Beside the hull of a tracked vehicle, a plate beam holds the outer ends of the wheel axles, and two of these arms on each side carry that beam through the loop of the track. Measured from the hull's steel side and from the floor, the beam's inner face is 202 mm out and has two 13.5 mm holes for each arm, one above the other at heights of 220 and 280 mm, while the lower road wheels reach up to 200 mm and the belt's guide horns hang down to 312 mm. The one upper wheel, which carries the belt, stands midway between the two arms, 90 mm clear of each. At the beam each arm takes up to 1.6 kN upward and 2.3 kN along the track, in dust and grit; 400 are needed a year.

This is a short cantilever, loaded in two directions. The pull along the track gives 2.3 kN × 202 mm = 465 N m at the hull, and the upward load 323 N m.

A flat bar of 90 × 20 mm in S235, set on edge, has section moduli of 6,000 and 27,000 mm³. The stresses are then 77 and 12 MPa, 89 MPa together against a yield of 225 at this thickness. Centred at 250 mm, the bar clears the lower wheels' tops by 5 mm and the horns by 17 mm.

It is sawn to 202 mm and welded to the hull. Two M12 threads, 60 mm apart and 25 mm deep, go into its end. They are drilled after welding, so that distortion does not move them away from the beam's holes.

The part in OpenSCAD (millimetres):

```openscad
// Outrigger. It reaches through the track's loop and carries the beam, so that each axle is held at both ends.
//
// z runs outward from the hull's side and x is upright; the origin lies on that side, 250 above the floor.

$fn = 96;

PITCH = [[3, 0.5], [4, 0.7], [5, 0.8], [6, 1.0], [8, 1.25], [10, 1.5], [12, 1.75]];
BEAM_AT = 202;
OUTRIGGER = [90, 20];
OUTRIGGER_SCREWS = 30;
eps = 0.01;

module holes(places, d, depth) {
    for (p = places)
        translate(p - [0, 0, depth])
            cylinder(d = d, h = depth + eps);
}

module blind_threads(places, m, depth) {
    pitch = lookup(m, PITCH);
    holes(places, m, depth);
    holes(places, m - pitch, depth + 3 * pitch);
}

function outrigger_screws(z) = [for (k = [-1, 1]) [k * OUTRIGGER_SCREWS, 0, z]];

module outrigger() {
    difference() {
        translate([-OUTRIGGER[0] / 2, -OUTRIGGER[1] / 2, 0])
            cube([OUTRIGGER[0], OUTRIGGER[1], BEAM_AT]);
        blind_threads(outrigger_screws(BEAM_AT), 12, 25);
    }
}

outrigger();
```
